Three segments of a toy centipede each take one of these on the left, 600,000 a year in all. It is for show: an arched leg with a claw that points forward and never touches the floor. Datum: the middle of its notch, on the outer face of the segment's wall, 12 mm above the floor and 19.5 mm from the body's middle. The wall is 1.4 mm thick. The notch is 4.4 mm wide at its foot, 1.8 mm below the datum, and open at the rim, 3 mm above it. A cover with a wall of its own then closes the rim. Inside, a screw boss 6.4 mm across stands 5.3 mm behind the datum and 6.3 mm inboard. The leg must stay within 75 mm of the body's middle and 55 mm of height, and survive a 70 N pull and drops.

A leg that lands first in a drop should bend, so it is TPE. The open notch lets it drop in from above, and the cover locks it there without glue.

The neck is 4.4 x 4.8 mm, and 70 N gives 3.3 MPa in it. The shin is weaker: it is 3.9 mm across at its thinnest, or 12 mm², and bears 5.9 MPa once the pull has straightened the leg. Some soft TPEs tear at that, so the grade must have a tensile strength of at least 12 MPa. Behind the wall, the anchor is 3.6 mm thick, 6 mm wide and 11 mm tall. It overlaps the notch on both sides, below, and above behind the cover. Toward the inside it narrows to 3.6 mm, because its full width would run into the screw boss.

Outside, the limb rises to a knee about 42 mm above the floor and falls to a claw tip 55.6 mm from the middle and 21 mm up. Four small nicks mark the claw's lower edge.

The limb bends in two directions, so the mould parts along its bent middle surface. Both halves then draw without slides.

The model, in CadQuery:

```python
"""Left front leg. x points forward from the notch's middle, y to the left from the body's middle, and z up from the floor, so the brief's datum is at (0, 19.5, 12)."""

import cadquery as cq

WALL = 1.4
SEAM = 15
FLANK = 19.5
LEG_Z, LEG_NECK, LEG_FLANGE = 12, 4.4, 6
ANCHOR_T, ANCHOR_FOOT, ANCHOR_TOP = 3.6, 6.6, 17.6
LEG = [(0, FLANK, LEG_Z), (-0.4, 35, 19), (-3.8, 41, 38.6), (2.6, 55.6, 21.4)]  # root, elbow, knee and tip
LEG_SECTIONS = [(5.7, 8.2), (5.4, 7.2), (5.3, 6), (4.6, 4.8), (3.9, 3.9)]  # depth and width, from thigh to shin


def leg_middle(y, z):
    """The x of a leg's middle surface, on which its mould parts."""
    root, elbow, knee, tip = (cq.Vector(*p) for p in LEG)
    normal = (knee - elbow).cross(tip - elbow)
    by_y, by_z = -normal.y / normal.x, -normal.z / normal.x
    if y < elbow.y:
        by_y = (elbow.x - root.x - by_z * (elbow.z - root.z)) / (elbow.y - root.y)
    return elbow.x + by_y * (y - elbow.y) + by_z * (z - elbow.z)


def evenly(rows, count):
    """Sections at even steps on a smooth curve through the given ones."""
    steps = [((b[0] - a[0]).Length + (b[1] - a[1]).Length) / 2 for a, b in zip(rows, rows[1:])]
    run = [0]
    for step in steps:
        run.append(run[-1] + step)
    near = [(max(k - 1, 0), min(k + 1, len(steps))) for k in range(len(rows))]
    rates = [[(v - u) * (1 / (run[j] - run[i])) for u, v in zip(rows[i], rows[j])] for i, j in near]
    for s in [run[-1] * i / (count - 1) for i in range(count)]:
        k = min(sum(r <= s for r in run), len(steps)) - 1
        t, h = (s - run[k]) / steps[k], steps[k]
        yield [
            a * ((1 + 2 * t) * (1 - t) ** 2) + p * (t * (1 - t) ** 2 * h) + b * (t * t * (3 - 2 * t)) + q * (t * t * (t - 1) * h)
            for a, b, p, q in zip(rows[k], rows[k + 1], rates[k], rates[k + 1])
        ]


def leg_limb():
    """Thigh, shin and claw, lofted through sections between the leg's upper and lower edges."""
    root, elbow, knee, tip = (cq.Vector(0, y, z) for _, y, z in LEG)
    thigh, shin, claw = ((b - a).normalized() for a, b in ((root, elbow), (elbow, knee), (knee, tip)))
    over, down = (shin + claw).normalized(), (claw - shin).normalized()
    crook = knee + down * (2.1 / shin.dot(over))
    start = (crook - knee).dot(claw) + 2.4

    def square_to(at, way, depth, width, full=0.71, drop=0.0):
        up = cq.Vector(1, 0, 0).cross(way.normalized())
        return at + up * (depth / 2 - drop), at - up * (depth / 2 + drop), width, full

    def along_claw(part):
        return knee + claw * (start + part * ((tip - knee).Length - start))

    bow = cq.Edge.makeBezier([
        root + (elbow - root) * 0.35 - cq.Vector(0, 0, 0.6),
        elbow + (thigh - shin) * 1.6,
        elbow + (knee - elbow) * 0.52,
    ])
    edges = [
        square_to(root + cq.Vector(0, 0.1, 0), cq.Vector(0, 1, 0), 6, 8.2),
        *(square_to(bow.positionAt(k / 4), bow.tangentAt(k / 4), depth, width) for k, (depth, width) in enumerate(LEG_SECTIONS)),
        (knee - shin * 2.6 + cq.Vector(1, 0, 0).cross(shin) * 2.2, crook - over * 0.7 + down * 0.9, 4.2, 0.71),
        (knee - down * 1.8 - over * 2, crook - over * 0.35, 5.4, 0.7),
        (knee - down * 3.2 + over * 0.4, crook - down * 0.1, 6, 0.68),
        (knee + claw * 2.2 + cq.Vector(1, 0, 0).cross(claw) * 3.3, crook + over * 0.4 + down * 0.3, 6.8, 0.66),
        square_to(along_claw(0), claw, 7.6, 7.2, 0.63, -0.9),
        square_to(along_claw(0.35), claw, 7, 6, 0.63, -1.2),
        square_to(along_claw(0.7), claw, 5.1, 4.6, 0.65, -0.8),
        square_to(along_claw(0.93), claw, 2.9, 3.1, drop=-0.2),
        square_to(along_claw(1), claw, 1.3, 1.5),
    ]
    sections = []
    for upper, lower, width, full in evenly(edges, 38):
        def spot(u, v):
            at = (upper + lower + (upper - lower) * v) * 0.5
            return at + cq.Vector(leg_middle(at.y, at.z) + u * width / 2, 0, 0)

        flanks = []
        for k in (1, -1):
            points = [spot(*p) for p in ((0, 1), (k * full, full), (k, 0), (k * full, -full), (0, -1))]
            way = [(spot(k, -0.12) - spot(0, 0)) * 0.8, (spot(-k, -0.12) - spot(0, 0)) * 0.8]
            flanks.append(cq.Edge.makeSpline(points, tangents=way, parameters=list(range(5)), scale=False))
        sections.append(cq.Wire.assembleEdges(flanks))
    teeth = [
        square_to(along_claw(part), claw, depth + 0.5, 0, drop=drop)[1]
        for part, depth, drop in ((0.2, 7.3, -1.1), (0.38, 6.9, -1.2), (0.56, 6, -1), (0.74, 4.8, -0.75))
    ]
    return cq.Solid.makeLoft(sections, True), teeth


def leg():
    limb, teeth = leg_limb()
    part = cq.Workplane(obj=limb)
    for tooth in teeth:
        notch = (
            cq.Workplane("YZ", origin=(leg_middle(tooth.y, tooth.z) - 4.5, tooth.y, tooth.z))
            .polyline([(0.9, 0.5), (-0.5, 0.9), (-0.9, -0.5), (0.5, -0.9)])
            .close()
            .extrude(9)
        )
        part = part.cut(notch)

    # an anchor that stands behind the base's wall and the cover's, on all four sides of the notch
    inside = FLANK - WALL - 0.2
    neck = cq.Workplane("XY", origin=(0, inside, LEG_Z - 1.8)).box(
        LEG_NECK, FLANK + 1 - inside, SEAM - LEG_Z + 1.8, centered=(True, False, False)
    )
    foot = (
        cq.Workplane("XY")
        .workplane(offset=ANCHOR_FOOT)
        .polyline([
            (1.8, inside - ANCHOR_T), (LEG_FLANGE / 2, inside - 1.6), (LEG_FLANGE / 2, inside),
            (-LEG_FLANGE / 2, inside), (-LEG_FLANGE / 2, inside - 1.6), (-1.8, inside - ANCHOR_T),
        ])
        .close()
        .extrude(SEAM - ANCHOR_FOOT)
    )
    top = (
        cq.Workplane("YZ")
        .polyline([(inside - ANCHOR_T, SEAM), (inside, SEAM), (inside - 1, ANCHOR_TOP), (inside - ANCHOR_T + 0.6, ANCHOR_TOP)])
        .close()
        .extrude(1.8, both=True)
    )
    return part.union(neck).union(foot).union(top)


result = leg()
```
